Main beam for one removable wing panel of a flying boat. Measure outboard from the panel's root face. A joiner bar, 44 mm wide and 34.8 high on its bearing lands, slides 322 mm into the beam, and two M6 screws enter the bar from below at 86.8 and 271.8 mm. The 34.8 is nominal: the lands are milled 0.2 under the beams' measured bore. The wing tip's spigot starts at 1,758 mm. Between the skins there are 50 mm of height at the beam's place. At 4 g the lift is 1,400 N upwards, acting at 822 mm. Ribs and foam are bonded along its length, and the wing comes off for every trip by van. Salt air gets in. Left and right panels should share one part. Eight a year.

A stock 6061-T6 box, 50 × 40 × 2.5 mm, does the job with two saw cuts and two holes. Its 45 × 35 bore takes the joiner with 0.2 mm of play in height, and 40 mm fits the 50 between the skins with room for foam. A stock tube's bore can stray by more than that 0.2, so an aircraft's two spars are sawn from one length, and their bore is measured before the joiner's lands are milled.

The weakest section is at the outer screw hole, on the tension side. There the moment is at most 1,400 × 550 = 770 N m, and the net section modulus of about 4,800 mm³ gives 160 MPa, against a yield of about 240.

The length is 1,751.8 mm, which stops 6 mm short of the tip's spigot. The holes are 6.6 mm and go through the lower wall only. Because the section is symmetrical and both holes lie on its middle line, the spar turns end for end to serve the other wing. It weighs 2.0 kg. The metal is left bare, so salt has to be rinsed off.

The part in build123d (millimetres):

```python
"""Spar. x runs outboard from the root face, z up; SPAR_END and WING_SCREW_X are measured from the aircraft's centre plane, ROOT_X further inboard."""

from build123d import *

PLY = 6
CHEEK_X = 22  # from the centre plane to the inner face of the plywood plate beside the wing's root
ROOT_X = CHEEK_X + PLY + 0.2
SPAR_W = 50
SPAR_H = 40
SPAR_WALL = 2.5
SPAR_END = 1780
WING_SCREW_X = (115, 300)

with BuildPart() as spar:  # about its middle, so that one piece serves both wings
    with BuildSketch(Plane.YZ):
        Rectangle(SPAR_W, SPAR_H)
        Rectangle(SPAR_W - 2 * SPAR_WALL, SPAR_H - 2 * SPAR_WALL, mode=Mode.SUBTRACT)
    extrude(amount=SPAR_END - ROOT_X)
    with Locations(*[(x - ROOT_X, 0, -SPAR_H / 2) for x in WING_SCREW_X]):
        Hole(3.3, 5)

result = spar.part
```
